Ten UV-C tubes stand on a 160 mm radius around a tower, and at each end of each tube a block must seat the lamp holder and carry the end of a mirror; that makes 20 a tower and 400 a year, in strong ultraviolet light. Measured from the metal end plate and the tower's axis, the holder is 48 mm across, with a lug 14 mm wide that reaches 38 mm inward between 4 and 10 mm height and takes an M4 screw 30 mm inward of the tube, its lead following the lug. The mirror's back is 127 mm from the axis, flat for about 33 mm with wings sloping outward 35°, and is held by two 2.9 mm tapping screws at 66 mm height; the plate has M4 threads 114 mm out, 22 mm to each side. Loads are under 10 N.

With hardly any load, light and shape decide. ASA withstands ultraviolet better than ABS, though its life this close to UV-C lamps is to be tested. Filament printing makes the hollow seat and the rib in one piece, standing on its base.

The block is a 36° slice, 20 mm high, and 0.3 mm short on each side so that ten close into a ring. A 49 mm round seat, open outward, takes the holder. A channel 14.6 mm wide and 10 mm high lets the lug and its lead run inward. Above the lug, a 5 mm hole takes an M4 threaded insert.

Behind the mirror a rib rises another 54 mm. It follows the mirror's back and is 9 mm thick, so the tapping screws have material to bite.

Two counterbored holes take M4 × 16 screws, which pass 10 mm of plastic and reach 6 mm into the plate.

The model, in CadQuery:

```python
"""Ring segment. A tenth of the black ring at each end of the tower: it seats a lamp holder and carries the end of a mirror."""

import math
import cadquery as cq

SEAM = 0.3
LAMPS, LAMP_R = 10, 160
SOCKET_H, SOCKET_IN, SOCKET_SUNK = 20, 106, 13  # ring segment: height, inner apothem, and height of the tube's cap face in it
SOCKET_SCREWS = [(side * 22, -114) for side in (-1, 1)]
SOCKET_RIB_W, SOCKET_RIB_T, SOCKET_RIB_H, SOCKET_BORE_DEEP = 72, 9, 54, 10
BAND_D = 48
LUG_W = 14
LUG_Z = -9
LUG_T = 6
LUG_SCREW = 30
MIRROR_T, MIRROR_FLOOR, MIRROR_FLAT, MIRROR_SLOPE, MIRROR_EDGE = 1, 128, 16, 35, 46
MIRROR_SCREW_OUT, MIRROR_SCREW_Z = 15, 66  # along the wing, and up from the end plate
CLEAR = {3: 3.4, 4: 4.5, 5: 5.5, 6: 6.6, 8: 9}
SIDES = (-1, 1)  # left and right


def mirror_line(behind=0):
    """A trough's bright face, or a line so far behind it, for the lamp at -y."""
    flat = MIRROR_FLAT + behind * math.tan(math.radians(MIRROR_SLOPE / 2))
    floor = behind - MIRROR_FLOOR
    edge = floor - (MIRROR_EDGE - flat) * math.tan(math.radians(MIRROR_SLOPE))
    return [(-MIRROR_EDGE, edge), (-flat, floor), (flat, floor), (MIRROR_EDGE, edge)]


half = math.radians(180 / LAMPS)
face = LAMP_R * math.cos(half)
segment = (
    cq.Workplane("XY")
    .polyline([(side * (r * math.tan(half) - SEAM), -r) for side, r in ((-1, SOCKET_IN), (-1, face), (1, face), (1, SOCKET_IN))])
    .close()
    .extrude(SOCKET_H)
)

# rib behind the mirror
rib = (
    cq.Workplane("XY", origin=(0, 0, SOCKET_H))
    .polyline(mirror_line(MIRROR_T) + mirror_line(MIRROR_T + SOCKET_RIB_T)[::-1])
    .close()
    .extrude(SOCKET_RIB_H)
    .intersect(cq.Workplane("XY", origin=(0, 0, SOCKET_H)).rect(SOCKET_RIB_W, 2 * LAMP_R).extrude(SOCKET_RIB_H))
    .edges("|Z and (<X or >X)")
    .fillet(1)
)
segment = segment.union(rib)

# seat of the holder, and the channel for its lug and lead
seat = cq.Workplane("XY", origin=(0, -LAMP_R, 0)).circle(BAND_D / 2 + 0.5).extrude(SOCKET_H)
channel = cq.Workplane("XY", origin=(0, -LAMP_R, 0)).box(
    LUG_W + 2 * SEAM, LAMP_R, SOCKET_SUNK + LUG_Z + LUG_T, centered=(True, False, False)
)
segment = segment.cut(seat).cut(channel)

# for an M4 heat-set insert
lug_hole = cq.Workplane("XY", origin=(0, LUG_SCREW - LAMP_R, 0)).circle(2.5).extrude(SOCKET_H - 2)
segment = segment.cut(lug_hole)

segment = (
    segment.copyWorkplane(cq.Workplane("XY", origin=(0, 0, SOCKET_H)))
    .pushPoints(SOCKET_SCREWS)
    .cboreHole(CLEAR[4], 8, SOCKET_BORE_DEEP)
)

for side in SIDES:
    drill = (
        cq.Workplane("XZ")
        .center(side * MIRROR_SCREW_OUT, MIRROR_SCREW_Z)
        .circle(2.3 / 2)
        .extrude(SOCKET_RIB_T + 3, both=True)
        .rotate((0, 0, 0), (0, 0, 1), -side * MIRROR_SLOPE)
        .translate((side * MIRROR_FLAT, -MIRROR_FLOOR, 0))
    )
    segment = segment.cut(drill)

result = segment
```
